Please design the gear that turns a servo gearbox's torque into thrust on a rack. The same gear serves all axes of the machine.

Rack: module 2, 20° pressure angle, hardened teeth, 24 mm wide. The shaft's axis runs 20 mm from the rack's pitch line.

Shaft end, measured from its shoulder: 15.98 mm in diameter and 23.5 mm long, with a 5 × 5 × 20 mm round-ended key whose top stands 10 mm from the axis. A 22 mm washer and an M5 screw on the shaft's end hold the gear against the shoulder.

Worst load is 1,710 N at the teeth, which is 34 Nm, reversing at every move. Backlash should be 0.1 mm at the nominal distance. Hand-greased, open to dust. 240 a year.

A pitch radius of 20 mm with module 2 means 20 teeth. The face is 24 mm wide, like the rack. That is also 0.5 mm longer than the shaft's seat, so the end washer clamps the gear and not the shaft.

At 1,710 N the tooth root sees about 1,710 / (24 × 2 × 0.32) = 111 MPa. The flanks meet hardened teeth with little grease, so I choose 16MnCr5, case-hardened: a hard skin over a tough core for the reversing load.

The bore is 16 mm with 0.5 mm lead-ins. The keyway reaches 10.3 mm from the axis, 0.3 mm over the key. It lies under a tooth, and 6.9 mm remain between its corners and the root circle.

The teeth are thinned by 0.1 mm at the pitch circle, which gives the backlash.

The blank is turned and its keyway broached; then the teeth are hobbed, the gear is hardened, and the bore is ground.

The model, in FreeCAD:

```python
"""Pinion. A tooth and the keyway lie on +x."""

import math
import FreeCAD as App
import Part
from FreeCAD import Vector

UP = Vector(0, 0, 1)
LEAD_IN = 0.5
MODULE, TEETH, PRESSURE, BACKLASH = 2, 20, 20, 0.1  # racks and pinions of all axes
PINION_R, TOOTH_PITCH = MODULE * TEETH / 2, math.pi * MODULE
RACK = 24
BORE = 16
KEY = 5
KEY_TOP = 10.3


def seat_bore(d, depth):
    """A through bore that takes the shaft's end, with a lead-in at both mouths."""
    profile = [(0, 0), (d / 2 + LEAD_IN, 0), (d / 2, LEAD_IN), (d / 2, depth - LEAD_IN), (d / 2 + LEAD_IN, depth), (0, depth)]
    points = [Vector(x, 0, z) for x, z in profile]
    return Part.Face(Part.makePolygon(points + points[:1])).revolve(Vector(0, 0, 0), UP, 360)


def hub_keyway(start, end):
    return Part.makeBox(KEY_TOP, KEY, end - start, Vector(0, -KEY / 2, start))


base, root, tip = PINION_R * math.cos(math.radians(PRESSURE)), PINION_R - 1.25 * MODULE, PINION_R + MODULE

def involute(r):
    roll = math.acos(min(1, base / r))
    return math.tan(roll) - roll

def polar(r, angle):
    return Vector(r * math.cos(angle), r * math.sin(angle), 0)

def flank(r, tooth, side):
    half = (TOOTH_PITCH / 2 - BACKLASH) / (2 * PINION_R) + involute(PINION_R) - involute(r)
    angle = 2 * math.pi * tooth / TEETH + side * half
    return polar(r, angle)

def spline(points):
    curve = Part.BSplineCurve()
    curve.interpolate(points)
    return curve.toShape()

radii = [base + (tip - base) * (k / 4) ** 1.5 for k in range(5)]
edges = []
for tooth in range(TEETH):
    rise = [flank(r, tooth, -1) for r in radii]
    fall = [flank(r, tooth, 1) for r in reversed(radii)]
    tip_middle = polar(tip, 2 * math.pi * tooth / TEETH)
    root_middle = polar(root, 2 * math.pi * (tooth + 0.5) / TEETH)
    edges += [
        Part.LineSegment(flank(root, tooth, -1), rise[0]).toShape(),
        spline(rise),
        Part.Arc(rise[-1], tip_middle, fall[0]).toShape(),
        spline(fall),
        Part.LineSegment(fall[-1], flank(root, tooth, 1)).toShape(),
        Part.Arc(flank(root, tooth, 1), root_middle, flank(root, tooth + 1, -1)).toShape(),
    ]

pinion = Part.Face(Part.Wire(edges)).extrude(UP * RACK)
pinion = pinion.cut(seat_bore(BORE, RACK))
pinion = pinion.cut(hub_keyway(0, RACK))

result = pinion
Part.show(result)
```
